- Forms one long side of a rover's flat, sealed chassis and carries two wheels.
- Datum: middle of the rail's outer face, x along, y up.
- Wheel bearing housings at x ±265, y 0: a 49.97 mm spigot enters from outside. Each has four M6 screws on a 64 mm circle, at 30, 150, 210 and 330 degrees, which run on into a motor bracket inside.
- End walls, 60 mm high and 12 mm thick, have their mid-planes at x ±359 and M5 threads at y ±15. Their outer faces are the chassis' ends.
- The floor lies on the edge at y -30, and the lid on the edge at y 30, over a gasket squeezed to 2 mm. Their M4 screws sit at x ±66, ±198 and ±330, 6 mm inside the outer face, and reach up to 9 mm into the rail.
- Load: up to 472 N at each wheel, 81 mm outside the rail, and in a skid turn 189 N sideways at the tread, 185 mm below the axle.
- Snow and meltwater, -25 °C.
- Ten a year.

The neighbours fix the hole pattern, so what remains is the section. I take 60 x 12 mm flat bar in 6061-T6, sawn to 730 mm. Even with 472 N at mid-span, bending is 472 x 530/4 = 62.5 N m. Over 7,200 mm³ that is 9 MPa. The wheel's overhang and the side force together twist the bar about its middle, 6 mm inside the outer face, with 472 x 0.087 + 189 x 0.185 = 76 N m, or about 30 MPa.

Strength therefore doesn't set the 12 mm. The edge screws do: an M4 thread in the middle of the edge keeps 4 mm of metal on each side. The threads are 11 mm deep for screws that reach 9.

The housing bores are 50.1 mm, an easy slip fit on the spigot, with a 0.5 mm chamfer on the outside to lead it in. They leave only 5 mm above and below. That is acceptable because the housing and the motor bracket, clamped on either side, bridge the bore. The M6 and M5 holes are plain clearance holes of 6.6 and 5.5 mm, since the threads are in the neighbours.

The part in CadQuery (millimetres):

```python
"""Side rail. z runs outward from the inner face; the brief's datum, on the outer face, is at z = 12."""

import math
import cadquery as cq

WHEELBASE = 530
AXLE_X = WHEELBASE / 2
CHASSIS_L = 730
BAR_H = 60
BAR_T = 12
RAIL_SCREWS = [(k - 2.5) * 132 for k in range(6)]
WALL_X = (CHASSIS_L - BAR_T) / 2
CORNER_Z = 15
EDGE_THREAD = 11
PITCH = {3: 0.5, 4: 0.7, 5: 0.8, 6: 1.0, 8: 1.25, 10: 1.5}
CLEAR = {3: 3.4, 4: 4.5, 5: 5.5, 6: 6.6, 8: 9, 10: 11}
HOUSING_D = 50
FLANGE_CIRCLE = 64
RAIL_BORE = HOUSING_D + 0.1
FLANGE_HOLES = [(FLANGE_CIRCLE / 2 * math.cos(math.radians(a)), FLANGE_CIRCLE / 2 * math.sin(math.radians(a))) for a in (30, 150, 210, 330)]


def drill_depth(d, depth):
    """How deep the tap drill goes under a blind thread."""
    return depth + math.ceil(3 * PITCH[d])


def tap_drill(d):
    return round(d - PITCH[d] + 0.01, 1)


def blind_thread(d, depth):
    """The cutter for a blind tapped hole, down from the origin."""
    core, deep = tap_drill(d) / 2, drill_depth(d, depth)
    return (
        cq.Workplane("XZ")
        .polyline([(0, 0), (d / 2, 0), (d / 2, -depth), (core, -depth), (core, -deep), (0, -deep - core / math.tan(math.radians(59)))])
        .close()
        .revolve(360, (0, 0, 0), (0, 1, 0))
    )


def bar_threads(bar, places):
    """M4 holes in both edges of a chassis bar, for floor and lid."""
    thread = blind_thread(4, EDGE_THREAD)
    for s in (1, -1):
        cutter = thread.rotate((0, 0, 0), (1, 0, 0), -90 * s)
        for x in places:
            bar = bar.cut(cutter.translate((x, s * BAR_H / 2, BAR_T / 2)))
    return bar


rail = (
    cq.Workplane("XY")
    .box(CHASSIS_L, BAR_H, BAR_T, centered=(True, True, False))
    .faces(">Z").workplane(origin=(0, 0, 0))
    .pushPoints([(AXLE_X, 0), (-AXLE_X, 0)])
    .hole(RAIL_BORE)
    .faces(">Z").edges("%CIRCLE").chamfer(0.5)
    .faces(">Z").workplane(origin=(0, 0, 0))
    .pushPoints([(axle + x, y) for axle in (AXLE_X, -AXLE_X) for x, y in FLANGE_HOLES])
    .hole(CLEAR[6])
    .faces(">Z").workplane(origin=(0, 0, 0))
    .rarray(2 * WALL_X, 2 * CORNER_Z, 2, 2)
    .hole(CLEAR[5])
)

result = bar_threads(rail, RAIL_SCREWS)
```
